Six rods carry this small platform under a picking robot, and the tool turns in its middle. Datum: the tool's axis and the level plane through the balls.

- Six ball centres in three pairs, 120° apart. Each pair lies 51 mm from the axis, its balls 120 mm apart.
- Ball studs: M8, collar 14 mm, seat 37.5 mm from the ball's centre, thread from 7 to 19 mm below the seat.
- Tool bearing 15 × 35 × 15.9 mm, its top at +11. A flat ring, 50 mm across, holds it down with three M3 screws on a 21.2 mm radius.
- The tool's flange, 50 mm across, turns below, its top face at -8.
- The flange's rim has a notch 4 mm wide, its round end centred 23.5 mm from the axis; at zero it lies opposite the arm along x. A 4 mm key, slid up through it, must lock tool to platform for zeroing.
- 560 N from each rod; up to 10 g. Keep it light.
- The rods' 23 mm ends swing 60° sideways.
- 150 a year.

The platform moves with every pick, so it should be small, stiff and light: three short arms round a bearing, milled from 7075 plate. A casting would save little at this size.

The studs make each arm 120 - 2 × 37.5 = 45 mm wide. At 14 mm thick it keeps 3 mm above and below the M8 threads, which are 21 deep from each side in holes that meet. The underside is at -7, 1 mm clear of the turning flange.

A 50 mm boss rises to +11 and gives the bearing its full seat. The bearing rests on a lip with a 30 mm hole.

A 16 mm hole lightens each arm. Beside it, two rods at 560 N on a 16 mm lever give 17.9 N·m over 947 mm³, or 19 MPa.

The arms' upper ends are chamfered by 4 mm for the swinging rod ends. A notch 4 wide and 5 deep in the underside takes the zeroing key.

CAD program (build123d, mm):

```python
"""Platform."""

import functools
from math import cos, hypot, radians, sin
from build123d import *

SIDE_ANGLES = (0, 240, 120)  # the three arms' directions, from x
PLATFORM_R = 51
PITCH = {3: 0.5, 4: 0.7, 5: 0.8, 6: 1, 8: 1.25, 15: 1, 20: 2.5, 32: 1.5}
TAP_DRILL = {3: 2.5, 4: 3.3, 5: 4.2, 6: 5, 8: 6.8, 20: 17.5, 32: 30.5}
RUN_OUT = 2.5  # pitches of drilled hole under a blind thread
LEAD = 0.5  # lead-in chamfers
BEARING_PRESS = 0.01  # M7, for an outer ring in aluminium
LUG_W = 45
STUD_HOLE = 21
PLATFORM_T, PLATFORM_REACH, PLATFORM_BOSS_D, PLATFORM_TOP, PLATFORM_BLEND = 14, 60, 50, 11, 12
PLATFORM_CHAMFER = 4  # clears the rods' ends at their full swing
PLATFORM_BEARING, PLATFORM_LIP_D, LIGHT_HOLE_R, LIGHT_HOLE_D = (15, 35, 15.9), 30, 35, 16
RETAINER_SCREW_R = 21.2
TOOL_ZERO_W, TOOL_ZERO_R, TOOL_ZERO_ANGLE, TOOL_ZERO_DEPTH = 4, 23.5, 180, 5
UP = (Align.CENTER, Align.CENTER, Align.MIN)
DOWN = (Align.CENTER, Align.CENTER, Align.MAX)


def polar(radius, angle):
    return radius * cos(radians(angle)), radius * sin(radians(angle))


def ring(radius, count, start=0):
    return [polar(radius, start + 360 * k / count) for k in range(count)]


def chamfered(points):
    """An outline of (r, z); a third number chamfers that corner."""
    out = []
    for before, point, after in zip(points[-1:] + points, points, points[1:] + points[:1]):
        here = Vector(*point[:2])
        legs = [here + (Vector(*other[:2]) - here).normalized() * point[2] for other in (before, after)] if len(point) > 2 else [here]
        out += [(round(p.X, 4), round(p.Y, 4)) for p in legs]
    return out


def half_section(points):
    """The sketch that a turned piece is revolved from."""
    return Face(Wire.make_polygon([(r, 0, z) for r, z in chamfered(points)]))


@functools.cache
def tapped(size, depth):
    """A blind thread down from z = 0, with the drilled hole under it."""
    with BuildPart() as hole:
        Cylinder(size / 2, depth, align=DOWN)
        Cylinder(TAP_DRILL[size] / 2, depth + RUN_OUT * PITCH[size], align=DOWN)
    return hole.part


def notch(width, floor, mouth):
    """A milled notch along x, round about its floor's radius and open at its mouth's."""
    with BuildSketch() as slot:
        SlotCenterPoint(((floor + mouth) / 2, 0), (floor, 0), width)
    return slot.sketch


RETAINER_HOLES = ring(RETAINER_SCREW_R, 3, 60)
RETAINER_THREAD = 8
PLATFORM_BORE, PLATFORM_SEAT = PLATFORM_BEARING[1] - BEARING_PRESS, PLATFORM_TOP - PLATFORM_BEARING[2]
PLATFORM_STUDS = [Rot(0, 0, a) * Pos(PLATFORM_R, s * LUG_W / 2, 0) * Rot(-s * 90, 0, 0) for a in SIDE_ANGLES for s in (-1, 1)]


def platform_outline():
    with BuildSketch() as outline:
        with PolarLocations(PLATFORM_REACH / 2, 3):
            Rectangle(PLATFORM_REACH, LUG_W)
        fillet(outline.vertices().sort_by_distance((0, 0, 0))[:3], PLATFORM_BLEND)
        fillet(outline.vertices().sort_by_distance((0, 0, 0))[-6:], 1.5)
    return outline.sketch


with BuildPart() as platform:
    extrude(platform_outline(), amount=PLATFORM_T / 2, both=True)
    Cylinder(PLATFORM_BOSS_D / 2, PLATFORM_TOP, align=UP)
    with Locations(*(Rot(0, 0, a) * Pos(PLATFORM_REACH, 0, PLATFORM_T / 2) * Rot(0, 45, 0) for a in SIDE_ANGLES)):
        Box(PLATFORM_T, 2 * LUG_W, hypot(PLATFORM_CHAMFER, PLATFORM_CHAMFER), mode=Mode.SUBTRACT)
    seat = PLATFORM_BORE / 2
    revolve(half_section([(0, PLATFORM_TOP), (seat + LEAD, PLATFORM_TOP), (seat, PLATFORM_TOP - LEAD), (seat, PLATFORM_SEAT), (0, PLATFORM_SEAT)]), Axis.Z, mode=Mode.SUBTRACT)
    Hole(PLATFORM_LIP_D / 2)
    with PolarLocations(LIGHT_HOLE_R, 3):
        Hole(LIGHT_HOLE_D / 2)
    with Locations(*((x, y, PLATFORM_TOP) for x, y in RETAINER_HOLES)):
        add(tapped(3, RETAINER_THREAD), mode=Mode.SUBTRACT)
    with Locations(*PLATFORM_STUDS):
        add(tapped(8, STUD_HOLE), mode=Mode.SUBTRACT)
    extrude(Pos(0, 0, -PLATFORM_T / 2) * Rot(0, 0, TOOL_ZERO_ANGLE) * notch(TOOL_ZERO_W, TOOL_ZERO_R, PLATFORM_REACH), amount=TOOL_ZERO_DEPTH, mode=Mode.SUBTRACT)

result = platform.part
```
